A visible cover, 300 a year, has to lead from a robot's narrow pedestal out to the wider conveyor tray above it. With the datum at the centre of the pedestal's flat top (x sideways, y to the rear, z up), the pedestal is 444 mm wide, with points at y = ±341, ends raked 15 degrees and 57 mm corners, and has M4 threads at x = ±205, y = 0 and ±200; at z = 60 the cover must meet parts that are 510 mm wide, straight at the rear at y = 362, with front corners at y = -290 and a point at y = -357. A metal bed inside is 500 mm wide at that height with its rear face at y = 358, cables and two bearers pass through the middle, and the hall varies by 20 K either way; the cover carries no load beyond knocks by hand.

The cover changes from round corners to nearly square ones within 60 mm, at a volume that suits one forming tool. It is vacuum-formed from ABS with a 3 mm wall.

It is formed into a hollow tool, so the outside takes the tool's shape, and its straight edges meet the neighbours to within 0.5 mm: the rear one is drawn with a blunt point, which stands that much proud in the middle. The flare opens upward, and the top 17 mm of wall leans 3 degrees, so the part lifts out. The rim's corners have a radius of 8 mm at the outside. At the rim the inside is 504 mm wide, 2 mm clear of the bed on each side.

The tool's floor becomes the fixing flange: its middle is routed out, and a rim 28 mm wide stays on the pedestal. The six holes are 5 mm for M4. From the centre to a corner screw, 286 mm, ABS grows about 0.45 mm more than steel over 20 K, and the 0.5 mm of play round each screw just takes that up.

The model, in FreeCAD:

```python
"""Apron. z = 0 is the hall's floor, 520 mm below the pedestal's top; x and y start from the pedestal's centre."""

import math

import FreeCAD as App
import Part
from FreeCAD import Vector

LENGTH = 740
WIDTH = 500
RAKE, CORNER_R = 15, 85
WALL = 3  # formed covers
LEAN = 3  # degrees by which their walls lean in
SEAM = 0.5  # how far the rim's rear edge bows out in the middle
COVER_HOLE = 5  # for M4, with room for the plastic to grow
PEDESTAL_INSET = 28
PEDESTAL_TOP = 520
TOP_W, TOP_FRONT, TOP_REAR, TOP_NOSE = 510, -290, 362, -357
APRON_SHOULDER, APRON_TOP, APRON_R = 563, 580, 8
APRON_TUCK, APRON_RISE = (0.6, 0.6, 0.3), 0.5  # how far its inner creases lie from the outer ones, in walls
PROW = (TOP_FRONT - TOP_NOSE) / (TOP_W / 2)  # how steeply the top's front is raked
APRON_FLANGE, APRON_SCREWS = 56, [(x, y) for x in (-205, 205) for y in (-200, 0, 200)]


def cos(degrees):
    return math.cos(math.radians(degrees))


def tan(degrees):
    return math.tan(math.radians(degrees))


def nose(inset, x=0):
    """How far the raked end stands from the middle, y = 0."""
    return LENGTH / 2 - inset / cos(RAKE) - abs(x) * tan(RAKE)


def outline(half, front, rear, radius, z=0):
    """Six-sided plan with round corners; front and rear are (y at the point, y at the corners)."""
    points = [
        Vector(0, front[0], z),
        Vector(half, front[1], z),
        Vector(half, rear[1], z),
        Vector(0, rear[0], z),
        Vector(-half, rear[1], z),
        Vector(-half, front[1], z),
    ]
    edges = []
    start = points[0]
    for i in range(1, 7):
        p = points[i % 6]
        if abs(p.x) > 1:
            to_last = (points[i - 1] - p).normalize()
            to_next = (points[(i + 1) % 6] - p).normalize()
            angle = to_last.getAngle(to_next) / 2
            reach = radius / math.tan(angle)
            middle = p + (to_last + to_next).normalize() * (radius / math.sin(angle) - radius)
            a, b = p + to_last * reach, p + to_next * reach
            edges.append(Part.LineSegment(start, a).toShape())
            edges.append(Part.Arc(a, middle, b).toShape())
            start = b
        else:
            edges.append(Part.LineSegment(start, p).toShape())
            start = p
    return Part.Wire(edges)


def plan(inset, z=0):
    """The outline of the robot's base, 740 x 500, drawn in by inset; 28 gives the pedestal's."""
    half = WIDTH / 2 - inset
    return outline(half, (-nose(inset), -nose(inset, half)), (nose(inset), nose(inset, half)), CORNER_R - inset, z)


def tray_plan(inset, z):
    half, point = TOP_W / 2 - inset, TOP_NOSE + inset * math.hypot(1, PROW)
    return outline(half, (point, point + half * PROW), (TOP_REAR - inset + SEAM, TOP_REAR - inset), APRON_R - inset, z)


def apron_body(wall, top):
    """The flare from the pedestal's round corners to the square tray, or the room inside it."""
    rise, (side, point, corner) = wall * APRON_RISE, (PEDESTAL_INSET + wall * tuck for tuck in APRON_TUCK)
    half = WIDTH / 2 - side
    foot = outline(half, (-nose(side), -nose(side, half)), (nose(point), nose(corner, half)), CORNER_R - side, PEDESTAL_TOP + wall)
    tray = [tray_plan(wall + (APRON_TOP - z) * tan(LEAN), z) for z in (APRON_SHOULDER + rise, top)]
    return Part.makeLoft([foot, *tray], True, True)


apron = apron_body(0, APRON_TOP)
apron = apron.cut(apron_body(WALL, APRON_TOP + 1))
apron = apron.cut(Part.Face(plan(APRON_FLANGE)).extrude(Vector(0, 0, APRON_TOP)))
for x, y in APRON_SCREWS:
    apron = apron.cut(Part.makeCylinder(COVER_HOLE / 2, APRON_TOP, Vector(x, y, 0)))

result = apron
Part.show(result)
```
